The A-shaped frame that guides a van's driven rear axle ends in one ball joint, and this part ties that joint to a cross beam of the chassis. Taking the ball's centre as datum, the stud points down with a 1:8 taper, 16 mm across at 25 mm below the centre, and its nut seats 40 mm below; the beam is a 40 mm square steel tube with 3 mm walls whose top also lies 40 mm below the centre and which spans from 40 to 80 mm ahead of it. Hard braking brings 2.6 kN aft and 1.8 kN down together, bends add 1.5 kN sideways, water and grit are constant, and the maker builds 100 vans a year.

The nut's seat and the beam's top lie at one height, so a flat plate laid on the beam reaches the stud without a bend. The stud sets its thickness: 40 − 25 = 15 mm. S355 suits the welding and the reversing load.

The worst section is at the beam's edge, 40 mm from the stud. The downward force gives 1.8 kN × 40 mm = 72 N m. The pull acts 32.5 mm above the plate's middle and adds 85 N m in the same sense. The plate is 90 mm wide there, so the bending stress is 157,000 / (90 × 15² / 6) = 47 MPa. The pull itself adds 2,600 / (90 × 15) = 2 MPa. The side force adds 1,500 × 40 / (15 × 90² / 6) = 3 MPa, and its twist of 1.5 kN × 32.5 mm = 49 N m about 8 MPa of shear. Together that is about 53 MPa, against a yield of 355.

The outline tapers from 110 mm on the beam to a rounded tip round the stud. The wide end gives long welds against side force. It covers 34 of the beam's 40 mm and leaves a 6 mm ledge for the front bead.

Outline and pilot hole are laser-cut, and the tapered seat is machined from the top face.

The part in OpenSCAD (millimetres):

```openscad
// Pivot bracket. The origin lies on the stud's axis at the plate's underside, 40 below the ball's centre; +z points up and -y ahead, to the beam.

$fn = 96;

BAY_TUBE = 40;
EAR = 15;
TAPER_D = 16;  // seat of all ball studs: automotive taper 1 : 8
TAPER = 1 / 8;
A_PIVOT = [0, 1160, 280];
PIVOT_BEAM_Y = A_PIVOT[1] - 60;

// An outline from its half at +x.
function mirrored(corners) = concat(
    corners,
    [for (i = [len(corners) - 1 : -1 : 0]) [-corners[i][0], corners[i][1]]]
);

// The hole for a ball stud, wide at the origin.
module taper_seat() {
    translate([0, 0, -EAR - 1])
        cylinder(h = EAR + 2, d1 = TAPER_D - (EAR + 1) * TAPER, d2 = TAPER_D + TAPER);
}

// A plate about its hole; its welded edge lies rise away, at -y.
module lug(width, rise, back, t) {
    r = back - 2;
    turn = atan2(rise + back, width / 2 - back);  // from the back edge to the side
    centre = [back - r * tan(turn / 2), back - r];
    steps = ceil($fn * turn / 360);
    arc = [for (i = [0 : steps])
        let (a = 90 - turn + turn * i / steps)
        centre + r * [cos(a), sin(a)]];

    linear_extrude(t)
        polygon(mirrored(concat([[width / 2, -rise]], arc)));
}

module pivot_bracket() {
    difference() {
        lug(110, A_PIVOT[1] - PIVOT_BEAM_Y + BAY_TUBE / 2 - 6, 26, EAR);
        translate([0, 0, EAR]) taper_seat();
    }
}

pivot_bracket();
```
